A prosthetic thumb needs a gripping surface. Its nylon core is finished, and this part goes over it, bonded, and replaced when worn.

Datum: the thumb's flexion pivot, X to the tip, Z out of the back. The core's gripping side is set back from x = 32 to its end near 79, and the new surface should run flush into the painted shell round it. On the core is a flat with a force film, 7.6 mm across, centred at (75.7, -3.4, 4.2), facing along (0.72, 0.2, -0.66). The fingertips meet the thumb there in tripod grip.

The film must feel a light touch, yet the thumb may see 80 N. The thumb may be 85 mm long at most. Oil, flour, sweat and wet handles are normal. 300 a year, plus spares.

Grip on oily and wet things asks for rubber, and NBR stands oil. I make one skin that covers the gripping side and wraps over the whole tip. It is 1.8 mm thick along the gripping side and over the film, and thins to about 1.2 mm round the back and the +Y side of the tip, where the thumb tapers. The tip takes most of the scuffs, and a skin that wraps round it has no edge there to peel. But it will wear through there first, so that is where to look when judging whether to replace it.

Over the force film the outside is flat and parallel to the core's own flat. Fingertips then meet a face instead of a ridge, and the rubber has the same thickness over the whole film, so a press anywhere on it reads alike. Even if all 80 N went through the film's 45 mm², that would be 1.8 MPa.

It is pressed between two mould halves that open sideways, round a core shaped like the nylon one. Rubber stretches enough to be pulled off that core in spite of the hooked tip. The thumb ends about 81 mm from the pivot.

The part in build123d (millimetres):

```python
"""Thumb tip."""

import math
from bisect import bisect
from functools import cache
from build123d import *

THUMB_FACET = Plane((77, -3, 3), x_dir=(0.66, 0, 0.72), z_dir=(-0.72, -0.2, 0.66)).location  # the flat that meets the fingertips; Z into the thumb
THUMB_SKIN = 1.8
THUMB_SENSOR = THUMB_FACET * Pos(0, 0, THUMB_SKIN)
THUMB_ROWS = ((27, -11, 14, -2.5, 24), (45, -11, 12.4, -2.5, 21.4), (60, -10.4, 10.6, -1.5, 20), (70, -10, 9.2, -2, 17.2), (78, -10.2, 2.4, -2, 12.4))
THUMB_L = 81.3


def polar(r, degrees, about=(0, 0)):
    return about[0] + r * math.cos(math.radians(degrees)), about[1] + r * math.sin(math.radians(degrees))


def block(x0, x1, y0, y1, z0, z1):
    return Solid.make_box(x1 - x0, abs(y1 - y0), z1 - z0, Plane((x0, min(y0, y1), z0)))


def across(sketch, y0, y1):
    """A side view (x, z) drawn out from y0 to y1."""
    return [Solid.extrude(Plane.XZ.offset(-y0) * face, (0, y1 - y0, 0)) for face in sketch.sketch_local.faces()]


def between(rows, x):
    """The row at x, on curves through the given rows that never overshoot them."""
    steps = [b[0] - a[0] for a, b in zip(rows, rows[1:])]
    rates = [[(v - u) / h for u, v in zip(a, b)] for a, b, h in zip(rows, rows[1:], steps)]
    slopes = [rates[0], *([2 * p * q / (p + q) if p * q > 0 else 0 for p, q in zip(a, b)] for a, b in zip(rates, rates[1:])), rates[-1]]
    k = min(max(bisect([r[0] for r in rows], x) - 1, 0), len(steps) - 1)
    t, h = (x - rows[k][0]) / steps[k], steps[k]
    return [(1 + 2 * t) * (1 - t) ** 2 * a + t * (1 - t) ** 2 * h * p + t * t * (3 - 2 * t) * b + t * t * (t - 1) * h * q for a, b, p, q in zip(rows[k], rows[k + 1], slopes[k], slopes[k + 1])]


def even(rows, count, x0=None, x1=None):
    x0, x1 = rows[0][0] if x0 is None else x0, rows[-1][0] if x1 is None else x1
    return [between(rows, x0 + (x1 - x0) * i / (count - 1)) for i in range(count)]


def loop(points):
    return Wire([Edge.make_spline([Vector(p) for p in points], periodic=True, parameters=list(range(len(points) + 1)))])


def oval(x, y0, y1, z0, z1, n=2.0, wall=0.0, count=16):
    """Points round a section across X; n is 2 for an ellipse and more for a fuller one."""
    points = []
    for k in range(count):
        c, s = polar(1, 360 * (k + 0.5) / count - 45)
        r = (abs(c) ** n + abs(s) ** n) ** (-1 / n)
        points.append((x, (y0 + y1) / 2 + ((y1 - y0) / 2 - wall) * r * c, (z0 + z1) / 2 + ((z1 - z0) / 2 - wall) * r * s))
    return points


def digit(rows, length, n, count=14):
    """A finger or thumb through its rows, closed by a dome that ends at length."""
    x, y0, y1, z0, z1 = rows[-1]
    before = between(rows, x - 1)
    sections = even(rows, count)
    for angle in (24, 45, 63, 78):
        shrink, out = polar(1, angle)
        run = (length - x) * out
        y0, y1, z0, z1 = (v + (v - u) * run for u, v in zip(before[1:], rows[-1][1:]))
        y, z = (y0 + y1) / 2, (z0 + z1) / 2
        sections.append((x + run, y + (y0 - y) * shrink, y + (y1 - y) * shrink, z + (z0 - z) * shrink, z + (z1 - z) * shrink))
    return Solid.make_loft([loop(oval(*row, n)) for row in sections])


@cache
def thumb_body():
    return digit(THUMB_ROWS, THUMB_L, 2.3) - THUMB_FACET * block(-20, 20, -20, 20, -9, 0)


def thumb_pad_side():
    """All that is rubber on the thumb: its gripping face and its tip."""
    with BuildSketch() as rubber:
        with BuildLine():
            Spline((32, -6), (33.5, 2), (38, 9.5), (50, 12), (62, 8), (70, 5.4), (75, 7.5), (78, 14), (79, 22))
            Polyline((79, 22), (95, 22), (95, -6), (32, -6))
        make_face()
    return across(rubber, -20, 20)[0]


@cache
def under_thumb_skin():
    rows = [(x, y0 + THUMB_SKIN, y1 - THUMB_SKIN, z0 + THUMB_SKIN, z1 - THUMB_SKIN) for x, y0, y1, z0, z1 in (between(THUMB_ROWS, 29), *THUMB_ROWS[1:])]
    return digit(rows, THUMB_L - THUMB_SKIN, 2.3) - THUMB_SENSOR * block(-20, 20, -20, 20, -9, 0)


with BuildPart() as tip:
    add(thumb_body())
    add(thumb_pad_side() - under_thumb_skin(), mode=Mode.INTERSECT)

result = tip.part
```
